- What it does: hangs a 7.2 kg petrol generator from four rubber mounts under a drone, and carries the throttle servo and ignition.
- Datum: crankshaft axis on top of the crankcase; x forward, y left.
- Crankcase: flat top, 66 × 76 mm, with M5 threads at (±26, ±28).
- Mounts at (±54, ±30): a rubber bush from above and one from below, 20 mm across, each with a 14 mm spigot 1.9 mm long.
- Cooling ducts stand on both sides, with edges at y ±42.5. The part must close them to within about 0.5 mm.
- Servo: comes up from below, body 22.8 × 12.2 mm centred at x −107.3. Its ears lie under the part, with M2 screws at x −121.2 and −93.4, y 0.
- Ignition: lies on top, with M3 screws at x −75 and −37, y 0.
- Load: twice the weight, about 35 N a mount, with engine vibration and heat.
- Volume: 50 a year.

Everything here bolts to one plane, so a flat plate is enough: 4 mm 6061-T6, cut by laser, with the small threads made in a jig and the whole anodised. The thickness suits the bushes, whose two 1.9 mm spigots meet in a 14 mm hole with 0.2 mm between them.

The main part is 132 × 84 mm. Its edges at y ±42 close the cooling ducts with 0.5 mm of play. A 26 mm wide tail reaches back to x −128 for the servo, which rises through a 23.4 × 12.8 mm window. Servo and ignition screw into threads in the plate itself, so no loose nuts sit over the engine.

A 38 × 60 mm window in the middle and a 32 mm wide notch at the front leave the way from bolts to mounts whole and save about 35 g.

From bolt to mount is 28 mm. 35 N there bends the 26 mm wide strip beside the notch to about 14 MPa, which leaves much for vibration.

The model, in FreeCAD:

```python
"""Engine carrier."""

import FreeCAD as App
import Part
from FreeCAD import Vector

SIDES = (-1, 1)
CORNERS = [(1, -1), (1, 1), (-1, 1), (-1, -1)]  # front right, front left, rear left, rear right
CLEAR = {3: 3.4, 4: 4.5, 5: 5.5, 6: 6.6}
CASE_BOLTS = (52, 56)
CARRIER, CARRIER_SIZE, CARRIER_TAIL, CARRIER_WINDOW, CARRIER_BAY = 4, (132, 84), (-128, 26), (38, 60), 16
MOUNTS = (108, 60)
MOUNT_SPIGOT = 14
SERVO_X = -102
SERVO_SCREWS, SERVO_WINDOW = (-19.2, 8.6), (23.4, 12.8)
IGNITION_X, IGNITION_SCREWS = -56, 38
CARRIER_THREADS = [*[(SERVO_X + x, 2) for x in SERVO_SCREWS], *[(IGNITION_X + i * IGNITION_SCREWS / 2, 3) for i in SIDES]]


def grid(size, x=0, y=0):
    return [(x + i * size[0] / 2, y + j * size[1] / 2) for i, j in CORNERS]


def round_corners(plate, radius):
    return plate.makeFillet(radius, [e for e in plate.Edges if e.BoundBox.ZLength > CARRIER / 2])


def rounded_plate(length, width, radius, x=0):
    plate = Part.makeBox(length, width, CARRIER, Vector(x - length / 2, -width / 2, 0))
    return round_corners(plate, radius)


def make_engine_carrier():
    body = Part.makeBox(*CARRIER_SIZE, CARRIER, Vector(-CARRIER_SIZE[0] / 2, -CARRIER_SIZE[1] / 2, 0))
    tail = Part.makeBox(-CARRIER_TAIL[0], CARRIER_TAIL[1], CARRIER, Vector(CARRIER_TAIL[0], -CARRIER_TAIL[1] / 2, 0))
    carrier = round_corners(body.fuse(tail).removeSplitter(), 8)
    cuts = [
        rounded_plate(*CARRIER_WINDOW, 8),
        rounded_plate(4 * CARRIER_BAY, 2 * CARRIER_BAY, 8, CARRIER_SIZE[0] / 2),
        rounded_plate(*SERVO_WINDOW, 2, SERVO_X + sum(SERVO_SCREWS) / 2),
    ]
    for places, d in ((grid(MOUNTS), MOUNT_SPIGOT), (grid(CASE_BOLTS), CLEAR[5]), *[([(x, 0)], d) for x, d in CARRIER_THREADS]):
        for x, y in places:
            cuts.append(Part.makeCylinder(d / 2, CARRIER + 2, Vector(x, y, -1)))
    return carrier.cut(cuts).removeSplitter()


result = make_engine_carrier()
Part.show(result)
```
